Locks a plug-in battery module in its bay against a 100 N pull, and lets go when a thumb button moves it 4.5 mm left. Take x from the module's centreline, y rearwards from the catch's bearing face and z from mid-height. Forks at x 2.5 to 5.5 and 21 to 24 leave a channel from y -0.2 to 3.2 and z ±10.3; a stop stands at x -2.5. Forks and stop stand only beyond z ±7.5, so the 15 mm between them is free. The case's right wall, x 32.5 to 34.5, has a window from y -0.35 to 8.85, 16.8 mm high. Beyond it the bay's wall begins at x 34.9, with a slot 17 mm high and 5 mm deep; on insertion the bay's edge must push the catch in. The button's socket, 4.75 x 11.6 mm at x 14.9, ends at y -12.5, and a 2.2 mm screw crosses it from the left at y -9.3. A spring, 5.5 mm outside and 4.3 mm inside, pushes right with 5 to 11 N along y 3 from a seat at x -14. Indoor use, V-0, 30,000 a year.

The slider must be stiff, slide on plastic and carry 100 N, so it is injection moulded in PA6-GF30 V0, with a side core for the screw's pilot hole.

- A 3 x 20 mm plate runs in the forks. Its shoulder stops on the case's wall, which leaves a 16 mm high catch 4 mm proud.
- At full travel the catch is 0.5 mm inside the case.
- Three 1.8 mm ribs behind the plate reach y 8.5. Under a pull their ends bear on the window's rear edge: 100 / (3 x 1.7 x 1.3) = 15 MPa if they share it evenly. The spring takes none of it.
- The ribs' outer ends are cut at 34 degrees as the lead-in. The slope begins 0.7 mm inside the case's surface, so the bay's edge can't miss it.
- A 3.9 mm spigot, 10 mm long, guides the spring and keeps it on during assembly. It still clears the seat by 1.5 mm at full travel.
- The tongue is 4.6 x 11.4 mm, drafted to enter the button's socket.

The model, in OpenSCAD:

```openscad
// Latch slider. Origin: x as in the case, the catch's front face at y = 0, mid-height at z = 0.

$fn = 96;

width = 69;
wall = 2;
draft_angle = 0.5;
tall_x = 25.6;
catch_y = 4;
catch_h = 16;
catch_out = 4;
catch_land = 1.5;
catch_r = 2;
ramp_x = width / 2 - 0.7;  // the lead-in begins inside the wall
slider_x = 2;
slider_t = 3;
slider_h = 20;
slider_deep = 8.5;
slider_rib = 1.8;
slider_ribs_h = 12;
tongue_x = 14.9;
tongue_w = 4.6;
tongue_h = 11.4;
tongue_y = -8.5;
tongue_pilot = 1.9;
spring_d = 5.5;
spring_wire = 0.6;
spigot_l = 10;
button_screw_y = -5.3;

tip = width / 2 + catch_out;
shoulder = width / 2 - wall - 0.15;
eps = 0.01;

// centred block that narrows by the draft on all four sides
module drafted(size, h) {
    d = 2 * h * tan(draft_angle);
    linear_extrude(height = h, scale = [1 - d / size[0], 1 - d / size[1]], slices = 1)
        square(size, center = true);
}

module plate() {
    translate([slider_x, -slider_h / 2])
        square([shoulder - slider_x, slider_h]);
}

module catch() {
    hull() {
        translate([slider_x, -catch_h / 2])
            square([wall, catch_h]);
        for (s = [-1, 1])
            translate([tip - catch_r, s * (catch_h / 2 - catch_r)])
                circle(r = catch_r);
    }
}

module ribs() {
    for (p = [[slider_x + 0.5, -1], [tall_x, 0], [slider_x + 0.5, 1]])  // ribs, whose ends form the lead-in
        translate([(p[0] + tip) / 2, slider_t, p[1] * (slider_ribs_h - slider_rib) / 2])
            rotate([-90, 0, 0])
                drafted([tip - p[0], slider_rib], slider_deep - slider_t);
}

module end_wall() {
    translate([slider_x + wall / 2, slider_t, 0])
        rotate([-90, 0, 0])
            drafted([wall, slider_ribs_h + 1], slider_deep - 1 - slider_t);
}

// spigot that guides the spring and keeps it in
module spigot() {
    translate([slider_x, slider_t, 0])
        rotate([0, -90, 0])
            cylinder(h = spigot_l, r = spring_d / 2 - spring_wire - 0.2);
}

module tongue() {
    translate([tongue_x, 0, 0])
        rotate([90, 0, 0])
            drafted([tongue_w, tongue_h], catch_y - tongue_y);
}

module slider() {
    translate([0, slider_t, 0])
        rotate([90, 0, 0])
            linear_extrude(height = slider_t) {
                plate();
                catch();
            }
    ribs();
    end_wall();
    spigot();
    tongue();
}

module ramp() {
    linear_extrude(height = 2 * catch_h, center = true)
        polygon([
            [tip, catch_land],
            [tip + eps, catch_land],
            [tip + eps, slider_deep + eps],
            [ramp_x, slider_deep + eps],
            [ramp_x, slider_deep]
        ]);
}

module pilot() {
    translate([tongue_x, button_screw_y - catch_y, 0])
        rotate([0, 90, 0])
            cylinder(h = 2 * tongue_w, d = tongue_pilot, center = true);
}

difference() {
    slider();
    ramp();
    pilot();
}
```
